A crank's roller drives a slide forward, but only through a spring, so that a trapped finger isn't crushed. Your part stands between the roller and that spring.

The datum is the axis of a shoulder screw, where it leaves the front face of a lug on the slide. The screw comes through the lug from behind, and a spring on it pulls your part back against the lug. Its 6 mm shoulder ends at that face; beyond it are a 2.4 mm neck and M5 thread, 9.5 mm in all.

The acetal roller bears from behind, in the plane of the lug's face, 9.8 to 13.8 mm to the right. Its centre wanders from 11 mm above the axis to 6 mm below. The crank turns from 14 mm rightward.

The slide's floor lies 12 mm below the axis. Its right wall stands from 9.5 to 13.5 mm to the right; it is cut down to 11 mm below the axis, up to a full-height step 21 mm forward of the lug. Your part must travel 15 mm forward, then land on that step. It must not twist about the screw.

Load: 50 N at the roller, and well over 100 N once on the step. Yearly need: 400.

Two jobs shape this piece: it has to hold a thread on the screw's axis, and give the roller a face well to the right of it. I mill both from one block of 6061-T6 and anodise it against the roller's wear, with the thread masked.

The body is 17 mm wide and 10 mm thick, which takes all 9.5 mm of the screw's end. Its flat sole runs 0.15 mm above the slide's floor, so the part can hardly twist when the roller drags on it.

A paddle reaches out to 13.3 mm on the right, 0.7 mm short of the crank. It spans from 7.5 mm below the axis to 14 mm above, so the roller's line of contact always stays on it. Its lower edge passes 3.5 mm over the cut-down wall. The paddle is only 6 mm thick: the step is 21 mm ahead, and 21 - 6 leaves the 15 mm of travel.

If just a 6 mm high strip carried the roller, its root would see 50 x 4.8 / 36 = 7 MPa; on the step, the load passes straight through.

CAD program (build123d, mm):

```python
"""Pusher. The crank's roller bears on its paddle. The screw's spring draws it back against the lug, and its sole on the slide's floor keeps it upright.

The brief's datum lies at x 32, y 181, z 206; x points right, z up, and forward is -y."""

import math
from build123d import *

WIDTH = 470
HEIGHT = 230
DECK_Z = 168
DECK_T = 5
DECK_TOP = DECK_Z + DECK_T
ROLLER_D = 8
REACH, DROP = 17, 14  # together, the slide's stroke
CONTACT_BASE_T = 4
SHUTTLE_FLOOR_T = 7
CRANK_Y = 171
CRANK_X = 46
THROW = 17
LINK_X = 32
LINK_Z = 206
PUSHER_HALF = 8.5
PUSHER_T = 10
PUSHER_PLAY = 0.15
PADDLE_T = 6
PADDLE_Z = (198.5, 220)
RAIL_9 = dict(w=9, h=6.5, waist=7.4, pitch=20, sink=3.5, top=10, gap=2, block=(28.9, 18.9, 20), holes=(10, 15), deep=3)
LINK_ROD = dict(d=6, length=80, thread=5, tip=9.5, neck=(3.9, 2.4), head=(10, 4.5))  # shoulder screw ISO 7379
CONTACT_FLOOR = DECK_TOP + CONTACT_BASE_T
SHUTTLE_FLOOR_Z = CONTACT_FLOOR + RAIL_9["top"]
SHUTTLE_FLOOR_TOP = SHUTTLE_FLOOR_Z + SHUTTLE_FLOOR_T
STROKE = REACH + DROP
PADDLE_Y = CRANK_Y + STROKE - THROW - ROLLER_D / 2  # the face that the crank's roller pushes
REAR = (0, 1, 0)


def tan(degrees):
    return math.tan(math.radians(degrees))


def facing(point, way, x_dir=None):
    """A place whose z points that way."""
    return Location(Plane(origin=point, z_dir=way, x_dir=x_dir or ((0, 1, 0) if abs(way[0]) == 1 else (1, 0, 0))))


def across(y):
    """The plane at y, drawn in x and z; it extrudes to the front."""
    return Plane.XZ.offset(-y)


def about(middle, width):
    return middle - width / 2, middle + width / 2


def block(x, y, z, mode=Mode.ADD):
    """A box between pairs of coordinates."""
    with Locations((sum(x) / 2, sum(y) / 2, sum(z) / 2)):
        Box(abs(x[1] - x[0]), abs(y[1] - y[0]), abs(z[1] - z[0]), mode=mode)


def outline(*corners, mode=Mode.ADD):
    """A polygon; a corner (u, v, r) is rounded."""
    area = sum(a[0] * b[1] - b[0] * a[1] for a, b in zip(corners, corners[1:] + corners[:1]))
    face = Face(Wire.make_polygon([c[:2] for c in (corners if area > 0 else corners[::-1])]))
    for u, v, radius in (c for c in corners if len(c) == 3):
        face = face.fillet_2d(radius, [face.vertices().sort_by_distance((u, v, 0))[0]])
    add(face, mode=mode)


def turned(*profile):
    """The solid that a profile of (radius, z) sweeps about z."""
    return Solid.revolve(Face(Wire.make_polygon([(r, 0, z) for r, z in profile])), 360, Axis.Z)


def bore(places, d, depth, lead_in=0.0, point=False):
    """Holes from each place inward, with a chamfer at the mouth and, if blind, the drill's point."""
    mouth = [(d / 2 + lead_in, 0), (d / 2, -lead_in)] if lead_in else [(d / 2, 0)]
    with Locations(*places):
        add(turned((0, 0), *mouth, (d / 2, -depth), (0, -depth - (d / 2 * tan(20) if point else 0))), mode=Mode.SUBTRACT)


(left, right), (low, top), sole, edge = about(LINK_X, 2 * PUSHER_HALF), PADDLE_Z, SHUTTLE_FLOOR_TOP + PUSHER_PLAY, CRANK_X - 0.7
with BuildPart() as pusher:
    with BuildSketch(across(PADDLE_Y)):
        outline((left, sole, 1), (right, sole, 1), (right, low, 2.1), (edge, low, 1), (edge, top, 2), (right - 2.5, top, 3), (left, LINK_Z + 3, 4))
    extrude(amount=PUSHER_T)
    block((right, WIDTH), (0, PADDLE_Y - PADDLE_T), (0, HEIGHT), Mode.SUBTRACT)
    bore([facing((LINK_X, PADDLE_Y, LINK_Z), REAR)], LINK_ROD["thread"], PUSHER_T)

result = pusher.part
```
